Needed: the large gear that turns a robot's gripper about its own axis, 12 a year. It should pass 40 N·m, with peaks of 60 N·m, at 15 rpm and in both directions.

The pinion has 36 teeth of module 1.5 and is 10 mm wide; its axis is 66 mm from the spindle's. The spindle is 50 mm across, with a key 6 mm wide and 12 mm long whose top is 26.5 mm from the axis.

Measure along the spindle from the face of its lock nut, where the pinion's teeth also begin. At 16 mm follows a bearing, whose inner ring is 57 mm outside and must be clamped by the nut through your gear. A fixed ring, 72 to 84 mm across, begins at 15 mm. The housing's bore round the gear is 84 mm. Grease lubrication.

Centre distance and pinion settle the teeth: 2 × 66 / 1.5 − 36 = 52. The gear is then 81 mm over its tips and clears the housing by 1.5 mm.

The toothed rim is 12 mm wide, 2 mm more than the pinion. All of that lies on the bearing's side, so small errors that way don't cost contact. On the nut's side the two are flush, and a pinion that sits 0.5 mm too near the nut loses 0.5 of its 10 mm. The rim stops 3 mm short of the fixed ring. A hub of 56 mm runs on to 16 mm and presses on the bearing's inner ring alone. The gear is thus also the spacer that the nut clamps.

At 60 N·m the teeth carry 60 / 0.039 = 1,540 N. With a form factor of 0.41, that is 1,540 / (10 × 1.5 × 0.41) = 250 MPa at the root. I use alloy steel 42CrMo4, quenched and tempered, and need no hardening after cutting.

The blank is turned, hobbed and broached. The hub is only 1.2 mm thick over the keyway, the price of staying inside the bearing's ring.

The model, in build123d:

```python
"""Roll gear."""

from math import acos, atan, cos, pi, radians, sin, tan
from build123d import *

CENTRE = [(0, 0)]
ROLL_BEARING = (50, 72, 12)
GEAR_MODULE = 1.5
ROLL_KEY = (6.1, 26.8)
ROLL_GEAR_W = 12
ROLL_TEETH = 52


def outline(*points):
    """A polygon of (x, y) or (x, y, corner radius)."""
    if sum(a[0] * b[1] - a[1] * b[0] for a, b in zip(points, points[1:] + points[:1])) < 0:
        points = points[::-1]
    with BuildSketch() as sketch:
        Polygon(*[p[:2] for p in points], align=None)
        for x, y, radius in (p for p in points if len(p) == 3 and p[2]):
            fillet(sketch.vertices().sort_by_distance((x, y, 0))[0], radius)
    return sketch.sketch


def rect(x0, x1, y0, y1, radius=0):
    return outline((x0, y0, radius), (x1, y0, radius), (x1, y1, radius), (x0, y1, radius))


def discs(d, points=CENTRE):
    with BuildSketch() as sketch:
        with Locations(*points):
            Circle(d / 2)
    return sketch.sketch


def keyed(d, width, reach):
    return discs(d) + rect(0, reach, -width / 2, width / 2)


def teeth(module, count, backlash=0.15, helix=0):
    """An involute wheel of 20 degrees, with a tooth on +x."""
    angle = atan(tan(radians(20)) / cos(radians(helix)))
    pitch = module * count / 2 / cos(radians(helix))
    base, tip, root = pitch * cos(angle), pitch + module, pitch - 1.25 * module
    start = max(base, root)

    def half(r):
        pressure = acos(min(base / r, 1))
        return pi / 2 / count - backlash / 2 / pitch + tan(angle) - angle - tan(pressure) + pressure

    def at(r, a):
        return r * cos(a), r * sin(a)

    edges, step = [], 2 * pi / count
    for a in (k * step for k in range(count)):
        for s in (-1, 1):
            edges.append(Edge.make_three_point_arc(*[at(r, a + s * half(r)) for r in (start, (start + tip) / 2, tip)]))
            if start > root:
                edges.append(Edge.make_line(at(root, a + s * half(start)), at(start, a + s * half(start))))
        edges.append(Edge.make_line(at(tip, a - half(tip)), at(tip, a + half(tip))))
        edges.append(Edge.make_line(at(root, a + half(start)), at(root, a + step - half(start))))
    return Sketch([Face(Wire.combine(edges)[0])])


def pad(sketch, z0, z1, on=Plane.XY, mode=Mode.ADD):
    extrude(on.offset(min(z0, z1)) * sketch, abs(z1 - z0), dir=on.z_dir, mode=mode)


def pocket(sketch, z0, z1, on=Plane.XY):
    pad(sketch, z0, z1, on, Mode.SUBTRACT)


def at(frame, z, x=0, y=0):
    return frame * Pos(x, y, z)


with BuildPart() as gear:
    pad(Rot(0, 0, 180 / ROLL_TEETH) * teeth(GEAR_MODULE, ROLL_TEETH), 0, ROLL_GEAR_W)
    pad(discs(56), ROLL_GEAR_W, 16)
    pocket(keyed(ROLL_BEARING[0] + 0.1, *ROLL_KEY), 0, 16)

result = gear.part
```
